Two leaves of a cabinet door must open in opposite directions from one motor. Two equal gears link their drives, and this is that gear.

- The two shafts are 60 mm apart, 8 mm in diameter, each with a flat 3 mm from its axis. Both flats face the same way, at right angles to the line between the shafts.
- A pinion with 17 teeth, module 1, 20 degrees, drives one of the gears on a 38.5 mm centre distance.
- Each shaft takes 0.8 N m, so the driven gear receives 1.6 N m. About 8 rpm, a quarter turn at a time.
- Under the plate that carries the shafts, 17 mm of height is free.
- The same part must fit both shafts.
- 2,000 a year.

Module 1 and 60 mm centres give 60 teeth. The harder question is how one part can serve both shafts. If a tooth pointed straight at the other gear on both, they would clash. So the set screw sits 88.5 degrees from a tooth, not 90. That turns each gear by a quarter of a pitch, and with both screws on their flats the teeth mesh.

The pinion pushes with 1.6 N m / 30 mm = 53 N. On a 6 mm face that is about 21 MPa at the tooth root, which is light for C45. The gear is turned and hobbed, with 0.08 mm taken off each tooth for backlash.

A hub 16 mm across and 6 mm long gives the M3 set screw 4 mm of thread. The whole gear is 12 mm high.

CAD program (CadQuery, mm):

```python
"""Gear."""

import math
import cadquery as cq

MODULE = 1
GEAR_TEETH = 60
BACKLASH = 0.08
GEAR_W = 6
GEAR_TURN = 90 / GEAR_TEETH  # a quarter of a pitch, so that the two equal gears mesh
SHAFT_D = 8
GEAR_HUB = 16
HUB_L = 6


def gear_outline(plane, teeth):
    """Involute teeth of 20 degrees, the first on +x."""
    pitch = MODULE * teeth / 2
    base_r, root, tip = pitch * math.cos(math.radians(20)), pitch - 1.25 * MODULE, pitch + MODULE
    involute = lambda r: math.tan(a := math.acos(min(base_r / r, 1))) - a
    half = lambda r: (math.pi * MODULE / 2 - BACKLASH) / (2 * pitch) + involute(pitch) - involute(r)
    point = lambda k, side, r: (r * math.cos(a := 2 * math.pi * k / teeth + side * half(r)), r * math.sin(a))
    outline = plane.moveTo(*point(0, -1, root))
    for k in range(teeth):
        outline = (
            outline.threePointArc(point(k, -1, pitch), point(k, -1, tip))
            .threePointArc(point(k, 0, tip), point(k, 1, tip))
            .threePointArc(point(k, 1, pitch), point(k, 1, root))
            .threePointArc(point(k + 0.5, 0, root), point(k + 1, -1, root))
        )
    return outline.close()


teeth = GEAR_TEETH
hub = GEAR_HUB
bore = SHAFT_D
screw_turn = 90 - GEAR_TURN

toothed = gear_outline(cq.Workplane("XY", origin=(0, 0, -HUB_L)), teeth).extrude(-GEAR_W)
screw_hole = (
    cq.Workplane("YZ", origin=(0, 0, -HUB_L / 2))
    .circle(3 / 2)
    .extrude(hub)
    .rotate((0, 0, 0), (0, 0, 1), screw_turn)
)

result = (
    cq.Workplane("XY")
    .circle(hub / 2)
    .extrude(-HUB_L)
    .union(toothed)
    .faces(">Z")
    .workplane(origin=(0, 0, 0))
    .hole(bore)
    .cut(screw_hole)
)
```
